A cross shaft drives two sliding racks, each through a small idler gear. At each end of the shaft, one part holds both the shaft's bearing and the idler gear's axle.

- Datum: base plate's top, under the shaft; z up, y along the rack.
- Shaft axis at z 31; bearing 6804 (20 × 32 × 7), flush with the outer face.
- Idler axle at z 67.75: a 12 mm steel pin, 12.04 mm over its seat, to be held rigidly, with the gear running outside.
- Screws come up through the base at y ±25, 8 mm inside the outer face; holes 6.6 mm.
- The shaft thickens to 30 mm, 18 mm inside the outer face.
- Moving parts pass at z 83.
- Loads along y: 1.1 kN at the axle with 0.45 kN at the shaft; 1.5 kN at the shaft in the opposite case.
- Dry indoor use. 600 a year.

What matters is the 36.75 mm between shaft and idler axle, since it sets how the gears mesh. One solid block holds both bores, and they are cut in one set-up. It is sawn from 6061 flat bar, 70 × 80 × 16, so the bar gives the outside.

Sixteen millimetres leaves 2 mm to the thick part of the shaft and gives the pressed 12 mm pin a long seat. The height of 80 keeps 3 mm under the moving parts and leaves 6 mm of metal over the pin.

The bearing presses into a 31.98 seat, 7 deep. Behind it the bore narrows to 28, which backs the outer ring and clears the inner one.

The axle and shaft loads tip the block with 1.1 × 67.75 + 0.45 × 31 = 88 N m. Rocking over its far edge, the farther screw takes about 1.4 kN, which M6 threads 14 deep in aluminium hold.

CAD program (build123d, mm):

```python
"""Bearing block, drawn about the shaft's axis: x runs along the rack, y up (the base plate's top is y = -31), z outward from the inner face."""

from build123d import *

PITCH = {3: 0.5, 4: 0.7, 5: 0.8, 6: 1, 8: 1.25, 10: 1.5, 12: 1.75, 16: 2, 20: 2.5, 22: 1.5}
LEAD_IN = 0.4
TAP_DEPTH = 14
BASE_Z = 336
BASE_T = 10
BASE_TOP = BASE_Z + BASE_T
MODULE = 1.5
PINION_TEETH = 30
GEAR_TEETH = 19
STUD_D = 12
PINION_R = MODULE * PINION_TEETH / 2
GEAR_R = MODULE * GEAR_TEETH / 2
REACH_Z = 377
GEAR_RISE = PINION_R + GEAR_R
PILLOW_T = 16
PILLOW_L = 70
PILLOW_H = 80
PILLOW_HOLES = 50
PILLOW_BORE, PILLOW_SEAT = 28, (31.98, 7)  # N7 for a 6804 bearing


def pair(half, middle=0):
    return (middle + half, middle - half)


def block(x, y, z, mode=Mode.ADD):
    """A box between the pairs of coordinates x, y and z."""
    with Locations((sum(x) / 2, sum(y) / 2, sum(z) / 2)):
        Box(abs(x[1] - x[0]), abs(y[1] - y[0]), abs(z[1] - z[0]), mode=mode)


def rod(d, length, starts, way=(0, 0, 1), mode=Mode.ADD):
    with Locations(*[Plane(p, z_dir=way) for p in starts]):
        Cylinder(d / 2, length, align=(Align.CENTER, Align.CENTER, Align.MIN), mode=mode)


def bore(d, length, starts, way=(0, 0, 1)):
    rod(d, length, starts, way, Mode.SUBTRACT)


def tapped(m, depth, starts, way=(0, 0, 1)):
    """Blind tapped holes, with the core hole two pitches deeper."""
    bore(m, depth, starts, way)
    bore(round(m - PITCH[m], 1), depth + 2 * PITCH[m], starts, way)


low = BASE_TOP - REACH_Z
with BuildPart() as pillow:
    block(pair(PILLOW_L / 2), (low, low + PILLOW_H), (0, PILLOW_T))
    bore(PILLOW_BORE, PILLOW_T, [(0, 0, 0)])
    bore(*PILLOW_SEAT, [(0, 0, PILLOW_T)], (0, 0, -1))
    chamfer(pillow.edges().filter_by(GeomType.CIRCLE).sort_by(Axis.Z)[-1], LEAD_IN)
    bore(STUD_D, PILLOW_T, [(0, GEAR_RISE, 0)])
    chamfer(pillow.edges().filter_by(GeomType.CIRCLE).group_by(Axis.Z)[0].sort_by(SortBy.RADIUS)[0], LEAD_IN)
    tapped(6, TAP_DEPTH, [(y, low, PILLOW_T / 2) for y in pair(PILLOW_HOLES / 2)], (0, 1, 0))

result = pillow.part
```
